- Two of these, one each side, keep a lift-out 16 L spray tank from jumping in its frame. 3,000 a year.
- Datum: a point on the frame's inner wall; heights run up the wall, distances toward the tank.
- Wall: 3.5 mm glass-filled nylon, free from 5 mm below the datum to 29 mm above, and 30 mm to each side.
- Tank flank: 4.4 mm from the wall. It has a groove from 20.5 to 28.5 mm up, 3.1 mm deep, at least 49 mm long about the middle. The groove's lower face slopes at 45 degrees.
- The tank drops straight in and is pulled straight out by hand, with no lever to release. Each side must hold against at least 50 N of lift, yet let go below 100 N.
- Several cycles a day, in crop chemicals, mud and water.

The catch has to give way in both directions and come back thousands of times, wet with chemicals. Stainless 301 spring strip does that in one piece, cut by laser and bent.

The strip is 0.5 mm thick and 40 mm wide. Two 3.3 mm holes, 24 mm apart, take rivets into the wall. From the foot, a leaf leans 12 degrees toward the tank and ends in a nose about 6.7 mm off the wall. The flank is at 4.4, so the nose is pushed back 2.3 mm. Over a 19 mm free length the leaf has about 35 N/mm, which makes 80 N.

The nose's lower face stands at 45 degrees and meets the groove's lower face. That face ends 1.55 mm into the push, 17.7 mm from the leaf's root, where the leaf gives 44 x 1.55 = 68 N and has tilted the face to 37 degrees. With friction of 0.2, lifting would take 68 x 1.13 = 77 N a side. The pull also acts 4 mm out from the leaf's root and helps to bend it back, which takes off a quarter, so about 58 N is enough. That is 8 N above the 50 N needed, and below the 100 N allowed. Stiffness goes with the cube of thickness: a 0.4 mm strip with 1.6 mm bends would hold only about 30 N and miss the 50 N by about 20 N. At the full push the leaf's root is stressed to about 900 MPa, so the strip is rolled to a tensile strength of at least 1500 MPa. The upper face leans 35 degrees and tilts steeper as it is pushed, but the tank's lower edge is rounded to 9 mm and rides over the nose, so the tank goes in more easily than it comes out. Bends have a 2 mm inside radius, four times the thickness.

The part in FreeCAD (millimetres):

```python
"""Tank catch. A leaf spring whose nose springs into the tank's groove; the two hold the tank down with about 115 N. The origin is the datum on the wall; x runs up the wall, z toward the tank"""

import math
import FreeCAD as App
import Part
from FreeCAD import Vector

CATCH_STRIP = 0.5  # rolled to 1500 MPa or more; 0.4 would hold only 30 N a side
CATCH_WIDE = 40
CATCH_BEND = 2
CATCH_FOOT = 5
CATCH_RIVETS = (-12, 12)
CATCH_RUNS = [(9, 0), (16, 12), (5, 45), (4.6, -35)]  # length and lean of the foot, the leaf, the nose that holds and the lead-in


def along(lean):
    a = math.radians(lean)
    return Vector(math.cos(a), 0, math.sin(a))


def across(lean):
    return along(lean + 90)


def side(stations, offset):
    """The lines and bends of one side of the strip, with its two end points."""
    p = [point + across(lean) * offset for point, lean in stations]
    edges = []
    for i in range(0, len(p) - 1, 3):
        edges.append(Part.LineSegment(p[i], p[i + 1]).toShape())
        if i + 3 < len(p):
            edges.append(Part.Arc(p[i + 1], p[i + 2], p[i + 3]).toShape())
    return edges, p[0], p[-1]


corners = [Vector(-CATCH_FOOT, -CATCH_WIDE / 2, CATCH_STRIP / 2)]
for long, lean in CATCH_RUNS:
    corners.append(corners[-1] + along(lean) * long)

# points on the middle of the strip with their lean: the start, three for each bend, the end
radius = CATCH_BEND + CATCH_STRIP / 2
stations = [(corners[0], CATCH_RUNS[0][1])]
for corner, (_, lean), (_, next_lean) in zip(corners[1:-1], CATCH_RUNS, CATCH_RUNS[1:]):
    turn = next_lean - lean
    middle = (lean + next_lean) / 2
    setback = radius * math.tan(math.radians(abs(turn) / 2))
    to_centre = math.copysign(radius, turn)
    start = corner - along(lean) * setback
    end = corner + along(next_lean) * setback
    centre = start + across(lean) * to_centre
    stations += [(start, lean), (centre - across(middle) * to_centre, middle), (end, next_lean)]
stations.append((corners[-1], CATCH_RUNS[-1][1]))

lower, lower_start, lower_end = side(stations, -CATCH_STRIP / 2)
upper, upper_start, upper_end = side(stations, CATCH_STRIP / 2)
tip = Part.LineSegment(lower_end, upper_end).toShape()
foot = Part.LineSegment(upper_start, lower_start).toShape()
profile = Part.Face(Part.Wire(lower + [tip] + upper[::-1] + [foot]))
catch = profile.extrude(Vector(0, CATCH_WIDE, 0))
catch = catch.cut([Part.makeCylinder(3.3 / 2, 2, Vector(0, y, -1)) for y in CATCH_RIVETS])

result = catch
Part.show(result)
```
